An underwater vehicle's propeller, 73 mm across with three blades and a 30 mm hub, needs a duct around it and a fairing ahead of it, for 102 N of thrust at 2 knots. Measured from the front face of the bearing bell's flange (65 mm across, 4 mm thick, four M3 screws on radius 28 at 29°), the tail cone ends 0.4 mm ahead at 73.6 mm diameter, the bell is 45.6 mm across to 31 mm, then narrows to a tube of 24 mm that ends at 79 mm, and the propeller's hub starts at 82 mm with its blades between 84 and 101 mm. Seawater must pass freely to the bell; nothing here bears depth pressure, and 100 sets a year don't pay for moulds.

Duct and fairing have to stay concentric with the propeller, so I make them one piece and avoid a joint. A duct on struts round a hollow neck would need a mould with many slides; PA12 powder printing needs none.

The duct is 38 mm long and 75 mm in bore, with the proportions of a 19A nozzle. It leaves 1 mm at the blade tips. Less would risk rubbing, as a side push of about 100 N may already close this gap.

Five struts, about 10 mm long and 3.5 mm thick in the middle, thicken where they meet neck and duct. With three blades, no two blades pass struts at the same moment. The neck narrows from 73.4 to 30.4 mm, close to the hub's diameter. Sixteen slots, 38 by 2.8 mm, let water in and out. Four screw pockets with bosses seat on the bell's flange.

The part in CadQuery (millimetres):

```python
"""Neck and duct. The slotted neck, with the struts and the duct."""

import cadquery as cq

CLEAR = {2.5: 2.9, 3: 3.4}
MOTOR_D = 65
BELL_FLANGE_T = 4
BELL_TUBE = 24
NECK_SKIN = ((73.4, 0), (69.4, 6), (59, 18), (46, 38), (38.4, 52), (33.2, 67), (30.4, 81))
NECK_ROOM = ((65.4, 4), (62.8, 7.5), (54.6, 18), (46.4, 31), (34, 52), (30, 62), (24.4, 66))
NECK_SCREW_R, NECK_SCREW_CLOCK, NECK_POCKET_D, NECK_POCKET_FLOOR = 28, 29, 6, 11
SLOT_W, SLOT_FROM, SLOT_TO, SLOT_PITCH = 2.8, 12, 50, 18
DUCT_FROM, DUCT_L, DUCT_BORE = 69, 38, 75
NOZZLE_IN = ((0, 0.1825), (0.0125, 0.1466), (0.05, 0.1087), (0.1, 0.0634), (0.2, 0.0217), (0.3, 0.0048), (0.4, 0))  # 19A nozzle, in duct lengths
NOZZLE_EXIT, NOZZLE_OUT = ((0.6, 0), (0.8, 0.0082), (1, 0.0236)), ((1, 0.0636), (0.05, 0.208), (0.0125, 0.2072))
STRUTS, STRUT_CLOCK, STRUT_SET = 5, 40, -8  # swept, and set at an angle to the flow
STRUT_ROWS = ((14, 65.3, 15, 8), (17.5, 66.4, 12, 5.4), (21, 67.4, 10.2, 3.7), (29, 69.9, 9.8, 3.4), (37, 72.3, 9.8, 3.7), (40.5, 73.6, 10.2, 5.4), (43.5, 74.8, 10.6, 8))  # radius, z, chord, thickness
DIMPLES, DIMPLE_D, DIMPLE_Z, DIMPLE_R = 6, 2, 77, 43


def around(count, r, z=0, clock=0):
    """Places on a bolt circle."""
    return cq.Workplane("XY", origin=(0, 0, z)).polarArray(r, clock, 360, count)


def radial(r, z):
    """A workplane beside the axis; it has its z outward and its x aft."""
    return cq.Workplane(cq.Plane((r, 0, z), (0, 0, 1), (1, 0, 0)))


def turned(tool, angle):
    return tool.rotate((0, 0, 0), (0, 0, 1), angle)


skin, room = ([(d / 2, z) for d, z in rows] for rows in (NECK_SKIN, NECK_ROOM))
end = skin[-1][1]
inlet, outlet, outside = ([(DUCT_BORE / 2 + y * DUCT_L, DUCT_FROM + x * DUCT_L) for x, y in rows] for rows in (NOZZLE_IN, NOZZLE_EXIT, NOZZLE_OUT))

hollow = (
    cq.Workplane("XZ")
    .polyline([(0, 0), (room[0][0], 0), *room, (room[-1][0], end), (0, end)])
    .close()
    .revolve(360, (0, 0, 0), (0, 1, 0))
)
bosses = around(4, NECK_SCREW_R, BELL_FLANGE_T, NECK_SCREW_CLOCK).circle(NECK_POCKET_D / 2 + 1.5).extrude(end / 2)
hollow = hollow.cut(bosses)  # bosses behind the screw pockets

sections = [radial(r, z).ellipse(chord / 2, thick / 2, rotation_angle=STRUT_SET).val() for r, z, chord, thick in STRUT_ROWS]
strut = cq.Workplane(obj=cq.Solid.makeLoft(sections))  # it blends into neck and duct

neck = (
    cq.Workplane("XZ")
    .spline(skin)
    .lineTo(0, end)
    .lineTo(0, 0)
    .close()
    .revolve(360, (0, 0, 0), (0, 1, 0))
)
duct = (
    cq.Workplane("XZ")
    .spline([outside[2], *inlet])
    .lineTo(*outlet[0])
    .threePointArc(outlet[1], outlet[2])
    .lineTo(*outside[0])
    .lineTo(*outside[1])
    .tangentArcPoint(outside[2], relative=False)
    .close()
    .revolve(360, (0, 0, 0), (0, 1, 0))
)
neck = neck.union(duct)
for k in range(STRUTS):
    neck = neck.union(turned(strut, STRUT_CLOCK + k * 360 / STRUTS))
neck = neck.cut(hollow)

slot = radial(BELL_TUBE / 2, (SLOT_FROM + SLOT_TO) / 2).slot2D(SLOT_TO - SLOT_FROM, SLOT_W).extrude(MOTOR_D / 2)
for k in range(360 // SLOT_PITCH):
    if k * SLOT_PITCH % 90:
        neck = neck.cut(turned(slot, NECK_SCREW_CLOCK + k * SLOT_PITCH))

neck_holes = around(4, NECK_SCREW_R, NECK_POCKET_FLOOR, NECK_SCREW_CLOCK)
neck = neck.cut(neck_holes.circle(NECK_POCKET_D / 2).extrude(end / 2))
neck_holes = around(4, NECK_SCREW_R, NECK_POCKET_FLOOR, NECK_SCREW_CLOCK)
neck = neck.cut(neck_holes.circle(CLEAR[3] / 2).extrude(-NECK_POCKET_FLOOR))

dimple = radial(DIMPLE_R, DIMPLE_Z).circle(DIMPLE_D / 2).extrude(DUCT_L)
for k in range(DIMPLES):
    neck = neck.cut(turned(dimple, k * 360 / DIMPLES))

result = neck
```
